- Encloses the drive electronics on the front of a simulator leg's head, and shows status lights.
- Datum: bottom of the head, on its axis, front at −y. A cap closes the top at 170 mm; a plate inside closes the bottom.
- Housings behind: flush outer flanks at x ±39.5 at the bottom and ±42.5 at the top. From y = −26 forward they step in by 2.5 mm; below z = 75.5 the edge of this step slants back, to y = −24.7 at the bottom. M3 threads in both flanks at y = −32, z = 11, 91 and 162.
- Inside: the board's front is at y = −43.6; connector nuts, set with a flat to the front, reach y = −63.5 near the bottom.
- Lamps: four a side on the board, x ±32, z = 99 to 147. A smoked strip, 18 × 168 × 1 mm, with its long back edges bevelled by 0.7 mm, is to be glued over each row.
- Knocks from feet; live 48 V parts, so it must not feed a flame.
- 8,000 a year.

A tough, flame-retardant skin with lights behind it is a moulding in PC-ABS V0.

The 2.5 mm wall fills the step in the housings, so the flanks run flush. The front's inner face lies at y = −64.5, 1 mm clear of the connector nuts' front flats. Top and bottom are left open, as neighbours close them.

Each front corner is cut back by a flat facet 20.8 mm wide, which takes 17 mm off the front and 12 mm off the side. It has a shallow bed for the smoked strip, and a tapered slot, at the bed 4.5 mm wide as seen from the front and 71.5 mm long, that spans the row of lamps.

The cover is moulded face down. Its flanks lean by 1°, and its ends close in slightly toward the front, so it leaves the mould. Six countersunk holes in the flanks lie across that direction, so each side needs a slide.

The part in CadQuery (millimetres):

```python
"""Front cover."""

import math
import cadquery as cq

DRAFT = 1  # degrees; also the head's taper
LEAN = math.tan(math.radians(DRAFT))
CLEAR = {3: 3.4, 4: 4.5, 5: 5.5, 6: 6.6, 8: 9}  # ISO 273 medium
SINK = {3: 6.72, 4: 8.96}  # ISO 10642 heads
HEAD_Z = 285
FLANGE_Z = 360.5
CAP_Z = 455
HEAD_W = 85
HEAD_FRONT = -67
SEAM_Y, SHOULDER_Y, FACET_W = -26, -55, 17
COVER_WALL = 2.5
COVER_SCREW_Y, COVER_SCREW_Z = -32, (296, 376, 447)
LENS_W = 18
LENS_T = 1
LIGHT_SLOT_W, LIGHT_SLOT_Z = 5, (372, 444)
CAP_GAP = 0.2
HOUSING_H = FLANGE_Z - HEAD_Z


def both_sides(points):
    """The right half of an outline, and its mirror image."""
    return points + [(-x, y) for x, y in reversed(points)]


def half_width(z):
    return HEAD_W / 2 - (CAP_Z - z) * LEAN


def side(y, z):
    """The front cover's outer flank, which leans in toward the front and toward the floor."""
    return half_width(z) - (SEAM_Y - y) * LEAN


def nose_plan(z, rear):
    return [(side(SHOULDER_Y, z) - FACET_W, HEAD_FRONT), (side(SHOULDER_Y, z), SHOULDER_Y), (side(rear, z), rear)]


def facet(sx):
    """The middle of a facet of the front cover: x across it, y outward, z down along it."""
    (x0, y0), (x1, y1), _ = nose_plan((HEAD_Z + CAP_Z) / 2, SEAM_Y)
    up = cq.Vector(sx * LEAN, 0, 1).normalized()
    out = cq.Vector(x1 - x0, sx * (y1 - y0), 0).cross(up).normalized()
    return cq.Plane((sx * (x0 + x1) / 2, (y0 + y1) / 2, (CAP_Z - HEAD_Z) / 2), xDir=up.cross(out), normal=up * -1)


def countersink(d, depth, above):
    return (
        cq.Workplane("XZ")
        .polyline([(0, above), (SINK[d] / 2, above), (SINK[d] / 2, -0.1), (CLEAR[d] / 2, (CLEAR[d] - SINK[d]) / 2 - 0.1), (CLEAR[d] / 2, -depth), (0, -depth)])
        .close()
        .revolve(360, (0, 0), (0, 1))
    )


COVER_H = CAP_Z - HEAD_Z
COVER_EDGE = [(SEAM_Y - CAP_GAP + HOUSING_H * LEAN, 0), (SEAM_Y - CAP_GAP, HOUSING_H), (SEAM_Y - CAP_GAP, COVER_H)]  # follows the housings' rebate


def nose(inset=0, past=1):
    """The front cover's outer form, or the room inside it."""
    plans = []
    for z in (HEAD_Z - past, CAP_Z + past):
        plan = cq.Workplane("XY", origin=(0, 0, z - HEAD_Z)).polyline(both_sides(nose_plan(z, 0))).close()
        if inset:
            plan = plan.offset2D(-inset, "intersection")
        plans.append(plan.val())
    return cq.Workplane(obj=cq.Solid.makeLoft(plans))


def cover_side_view():
    fall = (SEAM_Y - HEAD_FRONT) * LEAN * 0.6  # the ends close in toward the front for the mould
    return cq.Workplane("YZ").polyline([(HEAD_FRONT - 1, fall), *COVER_EDGE, (HEAD_FRONT - 1, COVER_H - fall)]).close()


def light_slot(sx):
    return (
        cq.Workplane("ZX", origin=(0, HEAD_FRONT, 0))
        .center(sum(LIGHT_SLOT_Z) / 2 - HEAD_Z, facet(sx).origin.x)
        .slot2D(LIGHT_SLOT_Z[1] - LIGHT_SLOT_Z[0], LIGHT_SLOT_W, sx * DRAFT)
        .extrude(SHOULDER_Y - HEAD_FRONT, taper=2 * DRAFT)
    )


def cover_screw_hole(sx, z):
    return (
        countersink(3, COVER_WALL + 0.1, 1)
        .rotate((0, 0, 0), (0, 1, 0), sx * 90)
        .translate((sx * side(COVER_SCREW_Y, z), COVER_SCREW_Y, z - HEAD_Z))
    )


cover = nose().cut(nose(COVER_WALL)).intersect(cover_side_view().extrude(HEAD_W, both=True))
bed = [(-LENS_W / 2 - 1.4, 1), (LENS_T - 0.4 - LENS_W / 2, -LENS_T), (LENS_W / 2 - LENS_T + 0.4, -LENS_T), (LENS_W / 2 + 1.4, 1)]
for sx in (-1, 1):
    cover = cover.cut(cq.Workplane(facet(sx)).polyline(bed).close().extrude(COVER_H, both=True))
    cover = cover.cut(light_slot(sx))
    for z in COVER_SCREW_Z:
        cover = cover.cut(cover_screw_hole(sx, z))

result = cover
```
